Turns a valve ball from a hand lever and keeps the coolant in: 16 bar water-glycol, 3.8 N m when the lever is forced. Heights are above the pipe's axis.

The ball has a slot 4.2 mm wide with its floor at 13.1, and its top is at 17. The body, in 304 stainless, has a 13 mm recess with its roof at 19, then a 10 mm hole up to 24.5, whose first 0.5 mm tapers in from 10.6 mm as a lead-in for an O-ring. A PTFE washer, 12.7 x 10.1 x 0.8 mm, goes under that roof. The lever's pocket is 6.5 mm along the slot and 8.5 mm across it, with 1.7 mm corners, from 25.1 up to 30; one M4 screw from above holds the lever, reaching down to 25.6.

Pressure must never be able to blow this part out, even with the lever off. It can be fitted through the 36 mm valve chamber below. We need 10,000 a year.

Fitted from inside, the stem can have a collar wider than its hole, and then pressure only seats it harder. The collar is 12.5 mm across and 1.1 mm thick, and bears on the PTFE washer with 78.5 mm² × 1.6 MPa = 126 N.

Below it a tang 4.1 mm thick enters the ball's slot and ends 0.2 mm above the floor. Above it the 9.95 mm shaft carries a groove, 7.6 mm at the bottom, for a 7.5 x 1.5 O-ring at 20% squeeze. The tang is the weakest section: 3,800 / (0.27 × 12.5 × 4.1²) = 67 MPa in shear, which 304 bears.

The top is milled to 6.44 x 8.44 mm, so the lever slips on, and tapped M4 to 5.5 mm. The drill stops above the O-ring groove.

I turn it from 304 bar and plate it with nickel-PTFE, because bare 304 would gall in a 304 hole.

The model, in CadQuery:

```python
"""Stem."""

import cadquery as cq

PLAY = 0.1  # of the tang in the ball's slot
GROOVE_W = 2
SLOT_W = 4.2
TANG_Z = 13.3
STEM_D = 10
STEM_COLLAR_D = 12.5
STEM_COLLAR_Z = 17.1
WASHER_Z = 18.2
STEM_TAP_DEPTH = 5.5
STEM_DRILL_DEPTH = 6.7
STEM_RING_Z, STEM_GROOVE_D, STEM_TOP, DRIVE, DRIVE_R = 21.6, 7.6, 30, (6.5, 8.5), 1.7
STEM_DRIVE, DRIVE_Z = [size - 0.06 for size in DRIVE], 24.8

drive = cq.Sketch().rect(*STEM_DRIVE).vertices().fillet(DRIVE_R)

groove = (
    cq.Workplane("XY", origin=(0, 0, STEM_RING_Z - GROOVE_W / 2))
    .circle(STEM_D / 2)
    .circle(STEM_GROOVE_D / 2)
    .extrude(GROOVE_W)
)

tang_sides = (
    cq.Workplane("XY", origin=(0, 0, TANG_Z))
    .rect(2 * STEM_COLLAR_D, 2 * STEM_COLLAR_D)
    .rect(1.5 * STEM_COLLAR_D, SLOT_W - PLAY)
    .extrude(STEM_COLLAR_Z - TANG_Z)
)

stem = (
    cq.Workplane("XY", origin=(0, 0, TANG_Z))
    .circle(STEM_COLLAR_D / 2)
    .extrude(WASHER_Z - TANG_Z)
    .faces(">Z")
    .workplane()
    .circle((STEM_D - 0.05) / 2)
    .extrude(DRIVE_Z - WASHER_Z)
    .faces(">Z")
    .workplane()
    .placeSketch(drive)
    .extrude(STEM_TOP - DRIVE_Z)
    .cut(groove)
    .cut(tang_sides)
    .faces(">Z")
    .workplane(origin=(0, 0, STEM_TOP))
    .cboreHole(3.3, 4, STEM_TAP_DEPTH, STEM_DRILL_DEPTH)  # M4
)

result = stem
```
